Design the driving member of a toy's single reduction stage.

- It sits on a small motor's 2 mm shaft, knurled at the end, which stands 16 mm out of the motor's face.
- It drives a nylon gear: module 0.5, 40 straight teeth, 20° pressure angle. The gear's axis crosses at a right angle, 12.5 mm from the shaft's axis and 0.75 mm short of the shaft's end.
- One turn of the motor must move the gear by one tooth, and the gear must not drive it back.
- After it is fitted, a board with a 6.1 mm hole is passed over it. The board ends up 13.5 mm from the shaft's end.
- Speed 6,400 rpm; torque 0.76 mN m running, 2.9 at stall. Thrust reaches 29 N if a hand leans on the toy.
- It runs dry, in the open, indoors.
- 20,000 a year.

The gear's pitch radius is 10 mm, so 2.5 mm is left for the worm's. With a 0.5 mm addendum that makes 6 mm outside, which still passes the 6.1 mm hole. One start gives a lead of 1.57 mm and a lead angle of 5.7°, shallow enough to hold the gear still.

Acetal runs dry on nylon with little friction. The worm is moulded in a tool split along its axis.

It is 10 mm long. The shaft enters from one end and stops on a 1 mm floor, so the thread reaches 1.75 mm past the gear's centre; tooth contact needs about 1.4 mm. A 1 mm vent in the floor lets air out as the shaft is pressed in.

The bore is 1.96 mm, 0.04 mm tight before the knurl bites. About 0.9 mm of wall remains under the thread. The groove is cut 0.075 mm wider for backlash.

CAD program (build123d, mm):

```python
"""Worm. The motor's shaft enters at z = 0; packed ready pressed onto the motor."""

from math import pi, radians, tan
from build123d import *

SHAFT_D = 2
HUB_GRIP = 0.04  # the knurl's crests add to it
FLAT_DEPTH = 0.5
HUB_BORE = SHAFT_D - HUB_GRIP
LEAD_IN = 0.3
MODULE = 0.5
PRESSURE_ANGLE = 20
BACKLASH = 0.15  # half off the gear's teeth, half off the worm's; the thread's slant across straight teeth takes up 0.07
WORM_D, WORM_L = 6, 10
WORM_FLOOR, VENT_D = 1, 1  # the worm goes on until the shaft's end meets the vented floor of the bore
WORM_LEAD = pi * MODULE
ON_FLOOR = (Align.CENTER, Align.CENTER, Align.MIN)
BESIDE = (Align.MIN, Align.CENTER, Align.MIN)


def hub_bore(z0, z1, floor=0, flat=False, d=HUB_BORE):
    """A press bore with a lead-in at each mouth, or with a vented floor at z1; the flat lies toward +x."""
    r = d / 2
    end = [(r, z1 - floor - LEAD_IN), (r - LEAD_IN, z1 - floor), (VENT_D / 2, z1 - floor), (VENT_D / 2, z1)] if floor else [(r, z1 - LEAD_IN), (r + LEAD_IN, z1)]
    with BuildPart() as bore:
        with BuildSketch(Plane.XZ):
            Polygon((0, z0), (r + LEAD_IN, z0), (r, z0 + LEAD_IN), *end, (0, z1), align=None)
        revolve(axis=Axis.Z)
        if flat:
            with Locations((r - FLAT_DEPTH, 0, z0)):
                Box(SHAFT_D, 2 * SHAFT_D, z1 - z0 - floor, align=BESIDE, mode=Mode.SUBTRACT)
    return bore.part


def worm_groove():
    """One turn of the right-hand groove, which starts on +x at z = 0."""
    pitch_r = WORM_D / 2 - MODULE
    root_r, over_r = pitch_r - 1.25 * MODULE, WORM_D / 2 + 0.1
    half = lambda r: (WORM_LEAD + BACKLASH) / 4 + (r - pitch_r) * tan(radians(PRESSURE_ANGLE))
    with BuildPart() as groove:
        with BuildLine() as path:
            Helix(WORM_LEAD, WORM_LEAD, pitch_r)
        with BuildSketch(Plane.XZ):
            Polygon((root_r, -half(root_r)), (over_r, -half(over_r)), (over_r, half(over_r)), (root_r, half(root_r)), align=None)
        sweep(path=path.line, is_frenet=True)
    return groove.part


groove, bore = worm_groove(), hub_bore(0, WORM_L, WORM_FLOOR)
with BuildPart() as worm:
    Cylinder(WORM_D / 2, WORM_L, align=ON_FLOOR, rotation=(0, 0, 45))
    for k in range(-1, int(WORM_L / WORM_LEAD) + 2):
        with Locations((0, 0, k * WORM_LEAD)):
            add(groove, mode=Mode.SUBTRACT)
    add(bore, mode=Mode.SUBTRACT)

result = worm.part
```
